- Lower front cover of a round indoor robot. It hides the running gear and takes knocks from feet and trolleys.
- Datum: the robot's axis at floor level. Angles count from straight ahead.
- Outer face: radius 225, in line with its neighbours. Side skirts begin at ±54°.
- Above: a white panel with its lower edge at 115 mm. Below 118.2 mm the panel is thinned from outside to radius 223.4, so that the joint can overlap.
- Fixing: a steel base plate of radius 218, underside at 104 mm, with M4 threads at radius 210, ±15° and ±43°.
- Casters swing out to radius 223 at axle height, about 40 mm, and to 211 at 70 mm. Their tops reach 97 mm.
- The operator replaces it on site, working from below with a hex key.
- 1,500 a year.

This is a wear part in a visible colour, so I mould it in through-coloured ABS: scratches don't show another layer, and a spare is cheap once the tool exists.

The wall is 3 mm and runs from 74 to 118 mm above the floor. Over the top 3.4 mm only the outer 1.4 mm remains. It laps over the thinned panel with 0.2 mm of play and hides the joint.

Four tabs, 24 mm wide and 2.5 thick, reach in under the base plate, above the casters. Each has a 4.5 mm slot open toward the rear. All four slots run straight fore and aft, so the skirt pulls off forward once its screws are slackened, and no screw gets lost.

The same direction is the mould's pull. The tabs are drafted along it, so two mould halves are enough, without slides. The tabs' roots are rounded to only 1 mm, to keep sink marks on the outer face small. Some will still form: the tabs are about 2.6 mm thick where they meet the 3 mm wall, and ABS allows some 60% of the wall, or 1.8 mm. Tabs that thin would have only half the bending strength against knocks, so I keep them thick. The mould's outer face must get a fine spark-eroded texture instead, which makes the marks hard to see. That face leans at least 36° to the pull, so the texture releases freely.

The part in CadQuery (millimetres):

```python
"""Front skirt."""

import math
import cadquery as cq

CLEAR = {3: 3.4, 4: 4.5, 5: 5.5, 6: 6.6}


def polar(r, angle):
    return (r * math.sin(math.radians(angle)), -r * math.cos(math.radians(angle)))


BODY_R = 225
WALL = 3
SKIRT_BOTTOM, SKIRT_TOP = 74, 118
SEAM = 54
SEAM_GAP = 0.4
LAP, LAP_PLAY = 3, 0.1  # the skirt laps over the panel
ROOT_R = WALL / 3
TAB_ANGLES = (-43, -15, 15, 43)
TAB_R, TAB_W, TAB_T = 210, 24, 2.5
FRAME_R = 218
BASE_Z = 104


def sector(half, gap=SEAM_GAP / 2):
    """A wedge about -y, each flank set back by gap."""
    apex = -gap / math.sin(math.radians(half))
    rim = [polar(2 * BODY_R, a) for a in (-half, 0, half)]
    return (
        cq.Workplane("XY")
        .polyline([(0, apex)] + [(x, y + apex) for x, y in rim])
        .close()
        .extrude(SKIRT_TOP + 10)
    )


def skirt_tab(x, y):
    """A forked tab round the screw at x, y, with draft along y."""
    w, slot, lean = TAB_W / 2, CLEAR[4] / 2, math.tan(math.radians(0.6))
    edge = -math.sqrt(FRAME_R ** 2 - (abs(x) - w + 2) ** 2)
    root, tip = y - 36, y + 6
    mouth = slot + 0.3 * (tip - y) / (tip + 1 - y)  # the slot widens toward the tip
    outline = (
        cq.Workplane("XY", origin=(0, 0, BASE_Z))
        .moveTo(x - w - 1, root)
        .lineTo(x + w + 1, root)
        .lineTo(x + w, tip)
        .lineTo(x + mouth, tip)
        .lineTo(x + slot, y)
        .threePointArc((x, y - slot), (x - slot, y))
        .lineTo(x - mouth, tip)
        .lineTo(x - w, tip)
        .close()
        .extrude(2 * TAB_T, both=True)
    )
    return (
        cq.Workplane("YZ", origin=(x, 0, 0))
        .polyline(
            [(v, BASE_Z - TAB_T + (v - y) * lean) for v in (root, tip)]
            + [(v, BASE_Z - (v - edge) * lean) for v in (tip, root)]
        )
        .close()
        .extrude(TAB_W, both=True)
        .intersect(outline)
        .intersect(cq.Workplane("XY").circle(BODY_R - WALL + 0.5).extrude(SKIRT_TOP))
    )


def at_root(e):
    """Whether an edge runs along the inside of the wall, round the root of a tab."""
    on_wall = all(
        abs(math.hypot(p.x, p.y) - (BODY_R - WALL)) < 0.01
        for p in (e.startPoint(), e.endPoint())
    )
    return on_wall and abs(e.Center().z - BASE_Z) < 2 * TAB_T


def skirt():
    """A grey cover with its lap and the forked tabs that lie under the base plate."""
    lap = (
        cq.Workplane("XY", origin=(0, 0, SKIRT_TOP - LAP - SEAM_GAP))
        .circle(BODY_R - WALL / 2 + LAP_PLAY)
        .extrude(LAP + SEAM_GAP + 1)
    )
    body = (
        cq.Workplane("XY", origin=(0, 0, SKIRT_BOTTOM))
        .circle(BODY_R)
        .circle(BODY_R - WALL)
        .extrude(SKIRT_TOP - SKIRT_BOTTOM)
        .cut(lap)
        .intersect(sector(SEAM))
    )
    for a in TAB_ANGLES:
        body = body.union(skirt_tab(*polar(TAB_R, a)))
    return body.edges().filter(at_root).fillet(ROOT_R)


result = skirt()
```
